In a joint bearing, 40 rollers of 7.5 x 7.25 stand in a circle of 100.5 mm diameter. They lie alternately along the axis and across it, in a channel 7.5 mm square in section. Neighbours would rub against each other, and could tip, so something has to go between each two.

At their nearest point the rollers are 0.36 apart. The row turns slowly, at about half the joint's 29 rpm, in grease that must be able to pass along it. Leave 0.6 mm of slack in the whole row. The pieces are pushed in along the channel by hand during assembly. With two rows a unit we use 48,000 a year.

At 48,000 a year this is a moulded piece, in PA6, which slides well on steel. Each mould half forms one side, so it opens in a straight line.

Each side is a saddle for its roller, and the two lie at right angles because the rollers do. The saddles keep the rollers from tipping. Their radius is 3.83 against the roller's 3.75, and each floor stays 0.0075 off its roller: 80 such gaps make the 0.6 of slack.

That leaves a web of only 0.35 where the saddles cross. A 4 mm hole takes this thin spot out, so the thinnest web left is about 0.7. The saddles' lips are thinner still on the side toward the bearing's centre, down to 0.33 at their edges. The rollers cover the hole's mouths, so it only holds a little grease; along the row, grease passes round the block and past the rollers' ends. The block is 7 mm square, about 0.25 clear of the channel walls, and 3.2 long, so its corners reach round the rollers.

The rollers that lie across the axis point to the bearing's centre, so their saddle slopes by 4.5 degrees and the piece fits only one way round. Turned half round, it would run about 0.5 into that roller at one edge. A notch in the middle of one side (+X in the program), 1 wide and 0.5 deep, therefore shows the assembler which side goes outward. The mould half of the sloping saddle sinks it 1 mm down from that saddle's floor. It doesn't run right through: the other saddle's lip on this side is only 0.7 thick at its edge, and would be left with 0.2.

CAD program (build123d, mm):

```python
"""Roller spacer. Two saddles at right angles, a grease hole, and a notch in the side that goes outward. Each saddle is a little wider than its roller, and its floor leaves only its share of the row's slack."""

from build123d import *

MAIN_D = 7.5
MAIN_COUNT = 40
RACE_D = 108  # diameter of the channel's outer wall
MAIN_R = (RACE_D - MAIN_D) / 2
SPACER_W, SPACER_L, SPACER_HOLE, SADDLE_R = 7, 3.2, 4, 3.83
NOTCH_W, NOTCH_DEPTH, NOTCH_Z = 1, 0.5, -0.55  # it ends at this height, clear of the other saddle's thin lip
ROW_SLACK = 0.6  # of a whole row round its circle, for the spacers to swell; the last few are picked to give it


def main_roller_place(k):
    """Rollers of an output bearing row: even ones lie along the axis for the radial load, odd ones across it for the axial load."""
    return Rot(0, 0, 360 * k / MAIN_COUNT) * Pos(MAIN_R, 0, 0) * Rot(0, 90 * (k % 2), 0)


def spacer_place(k):
    """The spacer after roller k; its z runs along the row, toward the axial roller."""
    return Rot(0, 0, 360 * (k + 0.5) / MAIN_COUNT) * Pos(MAIN_R, 0, 0) * Rot(90 if k % 2 else -90, 0, 0)


back = SADDLE_R - MAIN_D / 2 - ROW_SLACK / (2 * MAIN_COUNT)
with BuildPart() as spacer:
    Box(SPACER_W, SPACER_W, SPACER_L)
    with Locations(*[Pos(0, 0, side * back) * spacer_place(0).inverse() * main_roller_place(k) for k, side in enumerate((-1, 1))]):
        Cylinder(SADDLE_R, 2 * MAIN_D, mode=Mode.SUBTRACT)
    Hole(SPACER_HOLE / 2)
    with Locations((SPACER_W / 2, 0, NOTCH_Z)):
        Box(NOTCH_DEPTH, NOTCH_W, SPACER_L, align=(Align.MAX, Align.CENTER, Align.MIN), mode=Mode.SUBTRACT)

result = spacer.part
```
